Six small gear motors hang under the deck of a surgical robot's head, and each needs its own mount so that one can be changed alone.

- Motor: 22 mm across, 125 g, with a 10 mm pilot 2 mm high and three M2 threads, 5 deep, on a 17 mm circle.
- Deck: two M3 threads, 16 mm each side of the motor's axis. Spacers 6 mm long stand between deck and mount.
- The motor's shaft enters a close bore in an output shaft that already runs in a bearing. That bore, not the mount, must decide where the motor sits.
- The output shaft's hub is 15 mm across and ends 5.5 mm below the deck.
- Neighbouring motors are only 28 mm apart, square to the line of the M3 threads.
- Torque: 0.5 N m.
- Quantity: 150 a year.

Two centres would fight each other if the mount also located the motor. I therefore leave the M3 holes at 3.4 mm: the motor finds its place in the output shaft, and only then are the screws tightened. The torque puts just 0.5 / 0.032 = 16 N on each.

The plate is 3 mm aluminium, 26 × 40 mm with 6 mm corners, laser cut and drilled. At 26 mm wide it leaves 2 mm to the next motor's plate. A 10.2 mm hole takes the pilot.

The output shaft's hub turns 0.5 mm above this plate and reaches over the M2 screws' heads, so raised ones would rub. Their holes are countersunk, and the screws lie flush. M2 × 6 screws then reach 3 mm into the motor.

The part in CadQuery (millimetres):

```python
"""Motor plate."""

import cadquery as cq

MOTOR_PLATE_T = 3
MOTOR_PCD = 17
MOTOR_PLATE, MOTOR_SCREWS = (26, 40), [(0, -16), (0, 16)]  # each motor centres itself in its output shaft, and comes off alone
CLEAR = {2: 2.4, 2.5: 2.9, 3: 3.4, 4: 4.5, 5: 5.5, 6: 6.6, 8: 9, 10: 11}

part = (
    cq.Workplane("XY")
    .rect(*MOTOR_PLATE)
    .extrude(MOTOR_PLATE_T)
    .edges("|Z")
    .fillet(6)
    .faces(">Z")
    .workplane(origin=(0, 0, 0))
    .hole(10.2)
    .polarArray(MOTOR_PCD / 2, 0, 360, 3)
    .cskHole(CLEAR[2], 2.24 * 2 + 0.2, 90)
    .pushPoints(MOTOR_SCREWS)
    .hole(CLEAR[3])
)

result = part
```
